- Front half of the hand grip on a breaker's switch lever. The rear half is red and faces the operator only at on; this half faces him at off and must look clearly different.
- Datum: the joint plane between the halves and the grip's centre.
- Rear half: 26 mm wide and 20 long, with 3 mm corners. A 7 mm boss at its centre stands 4 mm across the joint, with a pilot hole for a 3.5 mm tapping screw, whose head is 6.6 mm wide and 2.9 mm high.
- Two steel plates, 2.28 mm thick and 8 mm apart, enter through the upper end. Their necks reach 4.5 mm in front of the joint. Inside they widen to 6.5 mm, over a length of 15 mm.
- The door's window must pass over the grip; its edges are 18 mm left and 26 right of centre.
- A hand may load it with 150 N.
- Gloves, oil, indoor air. Yearly need: 3,000.

This half closes over the lever's plates and takes the hand, so it should be tough and smooth. I mould it in black PA6, which stands knocks and oil and contrasts with the red half.

It follows the rear half's 26 x 20 mm outline and is 12 mm deep, cored out to even 2.2 mm walls so that it cools without sinks. All sides have 1.5 degrees of draft, and the front edge is rounded 1.5 mm for the fingers.

Two slots in the upper wall, 4.5 mm deep, fit the necks of the plates. The wider tangs are trapped inside, so the grip can't slide off. If the necks take the whole 150 N on the slots' ends, the pressure is 150 / (2 x 2.28 x 2.2) = 15 MPa, which nylon bears.

One screw joins the halves. Its boss stands between the plates and stops 4 mm short of the joint, leaving room for the rear half's boss. The screw's head sits in a recess 3 mm deep. The head is 2.9 mm high, so it lies 0.1 mm below the face; a recess of 2.5 mm would leave it 0.4 mm out under the hand. With 2.2 mm left under the head, the boss still clears the tangs by 0.3 mm.

CAD program (CadQuery, mm):

```python
"""Grip."""

import cadquery as cq

GA13 = 2.28
WALL = 2.2
NECK_GAP = 8
GRIP_W = 26
GRIP_L = 20
GRIP_D = 12
NECK_W = 9
GRIP_SEAT, FLAG_BOSS = GRIP_D - 3, 4


def grip_slots():
    """The necks of the lever's plates pass through the grip's upper wall."""
    return (
        cq.Workplane("XY")
        .center(0, GRIP_L / 2)
        .rarray(NECK_GAP + GA13, 1, 2, 1)
        .rect(GA13 + 0.4, 3 * WALL)
        .extrude(NECK_W / 2, taper=1.5)
    )


def grip_half(depth):
    outline = cq.Sketch().rect(GRIP_W, GRIP_L).vertices().fillet(3).reset()
    cavity_outline = (
        cq.Sketch().rect(GRIP_W - 2 * WALL, GRIP_L - 2 * WALL).vertices().fillet(1).reset()
    )
    cavity = (
        cq.Workplane("XY")
        .placeSketch(cavity_outline)
        .extrude(depth - WALL, taper=1.5)
        .faces(">Z")
        .edges()
        .fillet(0.6)
    )
    return (
        cq.Workplane("XY")
        .placeSketch(outline)
        .extrude(depth, taper=1.5)
        .faces(">Z")
        .edges()
        .fillet(1.5)
        .cut(cavity)
        .union(cq.Solid.makeCone(NECK_GAP / 2 - 0.5, NECK_GAP / 2 - 0.3, depth - WALL))
        .cut(grip_slots())
    )


grip = (
    grip_half(GRIP_D)
    .union(cq.Solid.makeCone(6.4, 6.5, GRIP_D - GRIP_SEAT, pnt=cq.Vector(0, 0, GRIP_SEAT - WALL)))
    .cut(cq.Solid.makeCone(4.7, 4.9, GRIP_D - GRIP_SEAT, pnt=cq.Vector(0, 0, GRIP_SEAT)))
    .cut(cq.Solid.makeCone(1.9, 2, GRIP_SEAT))
    .cut(cq.Workplane("XY").circle(NECK_GAP / 2).extrude(FLAG_BOSS))
)

result = grip
```
